A posable robot's left forearm is a shell in two halves, with the elbow at the top and the hand turning at the bottom. Design the rear half.

Heights are from the elbow axis, depths backward from the seam.

- Front half: a 4 mm pivot on the elbow axis reaches back to 3.7 mm and has a 1.6 mm pilot hole, 8.9 mm deep, in its end. Two holes, 1.6 mm across and 2.3 mm deep, lie 7.6 mm down and 4.6 mm to each side.
- Knuckle: 3.6 mm deep on this side, round to 4.3 mm; from 6.2 mm above the axis it widens to 4.5 mm deep. Its horn reaches 5.4 mm to the arm's outer side, and the horn's edge lies 2.4 mm below the axis when the arm is straight. Its inner flank lies 5.4 mm below at 90 degrees. Both are end stops.
- Hand: its face lies 10.55 mm down. A 3 mm pin rises from it, with a collar 5.2 mm across and 0.9 mm thick starting 1.7 mm up, and a friction ring above, of 2 mm bore and 1.5 mm cord, squeezed to 1.15 mm. It turns all round.
- Load: 20 N at the fist's end, 24.5 mm down.
- 50,000 a year.

One screw on the elbow axis can hold the whole forearm together, because the front half's pivot is already there to receive it. The rear half gets a disc, 12.1 mm across, from 3.7 to 7 mm deep. A recess leaves 1.3 mm under the screw's head and hides it, and an 8 mm screw then has 6.7 mm in the pivot.

Below the disc is a slightly barrelled cuff, 12.2 to 13.2 mm across. Two pegs, 1.5 mm across and 2 mm long, keep the halves from turning on that single screw.

The slot under the disc has a step at 2.43 mm and a floor at 5.45 mm, which stop the knuckle straight and at 90 degrees. At the bottom a 1.55 mm ledge holds the hand's collar, and 1.35 mm of wall remains between its room and the slot. At the seam the room's lead-in takes 0.4 mm off each, which leaves 1.15 and 0.95 mm there.

It is moulded in ABS, with the core reaching in under the disc.

The model, in CadQuery:

```python
"""Left forearm rear, about the elbow axis, with +x to the arm's outer side.

It is built toward -y, and mirrored to the rear, +y, at the end.
"""

import math
import cadquery as cq

DRAFT = 1.0
CORE_DRAFT = 0.7
CLEAR_D = 2.2
WELL_D = 4.4
PLAY = 0.1
END_GAP = 0.15
LEAD_IN = 0.4  # at the mouth of a seat
CORD, BULGE = 1.5, 0.35
RINGS = {"neck": (14, 0.25), "shoulder": (6, 0.35), "lift": (4, 0.35), "swivel": (2, 0.35), "elbow": (4, 0.3), "hip": (5, 0.35), "knee": (6, 0.35)}
ROOM = {name: CORD - squeeze for name, (_, squeeze) in RINGS.items()}
FOREARM = 10.4
PIN_R = 1.5
PIN_NECK = 1.7
PIN_COLLAR_T = 0.9
TONGUE_R, TONGUE_HALF, HORN = 4.3, 3.6, 5.4
DISC_R, DISC_HALF, CUFF_TOP, CUFF_R = 6, 7, 2.4, (6.1, 6.6)
ELBOW_SEAT = 5
ELBOW_SLOT = TONGUE_HALF + PLAY
DOWEL_D = 1.6


def across(depth):
    """The workplane at that depth: its x and y are the piece's x and z."""
    return cq.Workplane("XZ", origin=(0, -depth, 0))


def pairs(places):
    return [(side * x, z) for x, z in places for side in (1, -1)]


def mouth(r, z0, z1):
    """The lead-in of a half seat, where it opens on the seam."""
    depth = 0.9
    inset = depth * math.tan(math.radians(35))
    width, height = 2 * (r + LEAD_IN), z1 - z0 + 2 * LEAD_IN
    return (
        across(0)
        .center(0, (z0 + z1) / 2)
        .rect(width, height)
        .workplane(offset=depth)
        .rect(width - 2 * inset, height - 2 * inset)
        .loft()
    )


def pin_seat():
    """The room that two halves leave for the hand's pin, and for the ring that presses its collar on the ledge."""
    r, end = RINGS["swivel"][0] / 2 + CORD + BULGE, PIN_NECK + PIN_COLLAR_T + ROOM["swivel"]
    return (
        cq.Workplane("XZ")
        .polyline([(0, -1), (PIN_R + PLAY, -1), (PIN_R + PLAY, PIN_NECK), (r, PIN_NECK), (r, end), (0, end)])
        .close()
        .revolve(360, (0, 0, 0), (0, 1, 0))
        .union(mouth(r, PIN_NECK, end))
    )


CUFF_DOWELS = pairs([(4.6, -7.6)])


def elbow_slot():
    """The room under a forearm's disc. Its floor stops the elbow when bent, its step when straight."""

    def outline(depth):
        inset = (depth + 1) * math.tan(math.radians(CORE_DRAFT))
        side, floor, step = TONGUE_R + 0.2 - inset, -HORN - 0.05 + inset, -CUFF_TOP - 0.03 + inset
        points = [(-12, floor), (side, floor), (side, step), (12, step), (12, 12), (-12, 12)]
        return cq.Wire.makePolygon([cq.Vector(x, -depth, z) for x, z in points], close=True)

    return cq.Workplane(obj=cq.Solid.makeLoft([outline(-1), outline(ELBOW_SLOT)]))


def wrist_seat():
    return pin_seat().translate((0, 0, -FOREARM - END_GAP))


def cuff_half():
    rim, belly = CUFF_R
    cuff = (
        cq.Sketch()
        .arc((rim, -CUFF_TOP), (belly, -(CUFF_TOP + FOREARM) / 2), (rim, -FOREARM))
        .segment((rim, -FOREARM), (0, -FOREARM))
        .segment((0, -FOREARM), (0, -CUFF_TOP))
        .segment((0, -CUFF_TOP), (rim, -CUFF_TOP))
        .assemble()
        .vertices(">X")
        .fillet(0.6)
        .reset()
    )
    return cq.Workplane("XZ").placeSketch(cuff).revolve(180, (0, 0, 0), (0, -1, 0))


def disc():
    r, height = DISC_R + 0.05, DISC_HALF - 1
    start = cq.Plane((0, -1, 0), (0.6, 0, 0.8), (0, -1, 0))
    cone = cq.Solid.makeCone(r, r - height * math.tan(math.radians(DRAFT)), height)
    return cq.Workplane(obj=cone.moved(start.location)).faces("<Y").edges().fillet(0.4)


def forearm_half():
    return cuff_half().union(disc()).cut(elbow_slot()).cut(wrist_seat())


half = (
    forearm_half()
    .cut(across(ELBOW_SEAT).circle((WELL_D - 0.1) / 2).extrude(8 - ELBOW_SEAT))
    .cut(across(0).circle((CLEAR_D - 0.1) / 2 if False else CLEAR_D / 2).extrude(6))
    .union(across(0).pushPoints(CUFF_DOWELS).circle((DOWEL_D - 0.1) / 2).extrude(-2))
)

result = half.mirror("XZ")
```
